Below a robot's forearm, this piece joins the drive that rolls the wrist to the actuator that pitches it. The datum is the pitch axis, which runs along y; z points up the forearm. The roll output faces down at z = 70.5, with a 13 mm pilot, four M4 threads and two 3 mm dowels on a 21 mm circle. The pitch actuator is 42 mm across. Its shoulder faces forward at y = -13.5, with a 30 mm pilot and four M2.5 threads on 36 mm. The next link turns ahead of y = -20, and covers, which need holding, leave 22 mm to each side at the pitch axis. The hand carries 2 kg, 151 mm below the axis, and the roll drive can twist with 28.6 N m. 100 pieces are needed each year.

Two faces at right angles ask for a plain angle, which a three-axis mill cuts from a 7075-T6 block in three settings.

The upright plate is 3.5 mm thick. With 2.5 mm screw heads it ends at y = -19.5, half a millimetre short of the link that turns ahead of it, so it cannot be thicker round the actuator. Above the actuator there is room behind it, but the loads below don't call for more. It is 42 mm wide round the actuator and tapers to 32 mm at the top.

There a pull of 2 kg along y bends it with 19.6 N × 0.217 m = 4.3 N m. Over 32 × 3.5² / 6 = 65 mm³ that is 65 MPa. The harder case is the roll drive at its peak against a blocked hand: 3 × 28,600 / (32 × 3.5²) = about 220 MPa of shear. That is acceptable as a rare event, but not as a working load.

The top shelf is 5 mm thick and takes the pilot, screws and dowels. Two small holes in the plate let the covers' screws pass from one half to the other.

CAD program (CadQuery, mm):

```python
"""Wrist bracket."""

import math
import cadquery as cq

FOREARM = 162  # elbow to the wrist pitch axis
CLEARANCE = {2: 2.4, 2.5: 2.9, 3: 3.4, 4: 4.5, 5: 5.5, 6: 6.6}  # ISO 273 medium
LEAD_IN = 0.4
PRESS = 0.02  # a dowel hole is this much over its dowel

# Output of the small drive: a bolt circle round a pilot
SMALL_PILOT = 13
SMALL_ACROSS = 21
SMALL_THREAD = 4
SMALL_COUNT = 4
SMALL_DOWEL = 3

# Mount of the mini drive: a bolt circle round a pilot
MINI_OUTSIDE = 42
MINI_PLATE = 3.5  # thickness of the link's ring under the screw heads
MINI_SHOULDER = 6.5  # shoulder to the output face
MINI_PILOT = 30
MINI_ACROSS = 36
MINI_THREAD = 2.5
MINI_COUNT = 4

FOREARM_FACE = -91.5
MINI_FACE = 20
FLANGE = 5  # thickness under the forearm roll's screw heads
MINI_RING = MINI_FACE - MINI_SHOULDER
WRIST_TOP = FOREARM + FOREARM_FACE
WRIST_SCREWS = [(x, 44) for x in (-11, 11)]

half = 16

# The plate's sides run from its top corners tangent to the ring
r = MINI_OUTSIDE / 2
out = math.atan2(WRIST_TOP, half) - math.acos(r / math.hypot(half, WRIST_TOP))
u, v = r * math.cos(out), r * math.sin(out)

# Plate that holds the wrist pitch drive
plate = (
    cq.Workplane("XZ", origin=(0, -MINI_RING - MINI_PLATE, 0))
    .moveTo(half, WRIST_TOP)
    .lineTo(-half, WRIST_TOP)
    .lineTo(-u, v)
    .threePointArc((0, -r), (u, v))
    .close()
    .extrude(-MINI_PLATE)
    .pushPoints([(0, 0)])
    .hole(MINI_PILOT)
    .faces(">Y")
    .edges(cq.selectors.RadiusNthSelector(0))
    .chamfer(LEAD_IN)
    .polarArray(MINI_ACROSS / 2, 45, 360, MINI_COUNT)
    .hole(CLEARANCE[MINI_THREAD])
    .pushPoints(WRIST_SCREWS)
    .hole(CLEARANCE[2])
)

# Flange that sits on the forearm roll drive's output
flange = (
    cq.Workplane("XY", origin=(0, 0, WRIST_TOP))
    .moveTo(0, (half - MINI_RING) / 2)
    .rect(2 * half, half + MINI_RING)
    .extrude(-FLANGE)
    .pushPoints([(0, 0)])
    .hole(SMALL_PILOT)
    .faces(">Z")
    .edges("%CIRCLE")
    .chamfer(LEAD_IN)
    .polarArray(SMALL_ACROSS / 2, 45, 360, SMALL_COUNT)
    .hole(CLEARANCE[SMALL_THREAD])
    .pushPoints([(0, way * SMALL_ACROSS / 2) for way in (1, -1)])
    .hole(SMALL_DOWEL + PRESS)
)

result = plate.union(flange)
```
